A 7 mm steel rod serves as the pointer of a wheel truing stand. This part carries it on the side of an upright and must let it slide and turn, then lock it. The upright's wall is 2.5 mm thick, with an upright slot 9 mm wide and 112 mm long, along which the part has to travel at least 100 mm and swivel. Behind the wall sit a 1.6 mm washer and an M8 wing nut, 5.5 mm high, tightened by fingers to about 2.5 N m. The rod must run clear of the painted wall. Used indoors, 3,000 a year.

One turned post does both clampings. Its M8 stud goes through the slot, which leaves 112 − 8 = 104 mm of travel. At 16 mm long it passes wall, washer and wing nut (9.6 mm together) with 6.4 mm to spare, so the nut can be slackened without falling off.

The body is 15 mm across, and its flat shoulder overlaps the slot by 2.5 mm on each side. Finger torque gives about 2.5 / (0.2 × 0.008) = 1,560 N, and the shoulder's friction keeps the post from turning with the nut.

The rod goes through a 7.2 mm cross hole 10 mm from the shoulder, which keeps it about 6 mm off the paint. An M5 thread runs in from the end of the 20 mm body down to that hole, for a screw that pinches the rod against the far wall.

Material is 11SMnPb30 for clean threads and cross drilling, zinc plated.

The model, in OpenSCAD:

```openscad
// Pointer holder.

$fn = 96;

EDGE = 0.5;  // chamfer on turned pieces
HOLDER_D = 15;
HOLDER_L = 20;
CROSS_HOLE = 7.2;
CROSS_AT = 10;
STUD_D = 8;
STUD_L = 16;
PINCH_D = 5;

eps = 0.01;

module stud() {
    // threaded M8
    rotate_extrude()
        polygon([
            [0, -STUD_L],
            [STUD_D / 2 - 2 * EDGE, -STUD_L],
            [STUD_D / 2, -STUD_L + 2 * EDGE],
            [STUD_D / 2, eps],
            [0, eps]
        ]);
}

module cross_hole() {
    translate([0, 0, CROSS_AT])
        rotate([0, 90, 0])
            cylinder(d = CROSS_HOLE, h = 2 * HOLDER_D, center = true);
}

module pinch_hole() {
    // tapped M5
    translate([0, 0, CROSS_AT])
        cylinder(d = PINCH_D, h = HOLDER_L - CROSS_AT + eps);
}

module holder() {
    difference() {
        union() {
            rotate_extrude()
                polygon([
                    [0, 0],
                    [HOLDER_D / 2 - EDGE, 0],
                    [HOLDER_D / 2, EDGE],
                    [HOLDER_D / 2, HOLDER_L - EDGE],
                    [HOLDER_D / 2 - EDGE, HOLDER_L],
                    [0, HOLDER_L]
                ]);
            stud();
        }
        cross_hole();
        pinch_hole();
    }
}

holder();
```
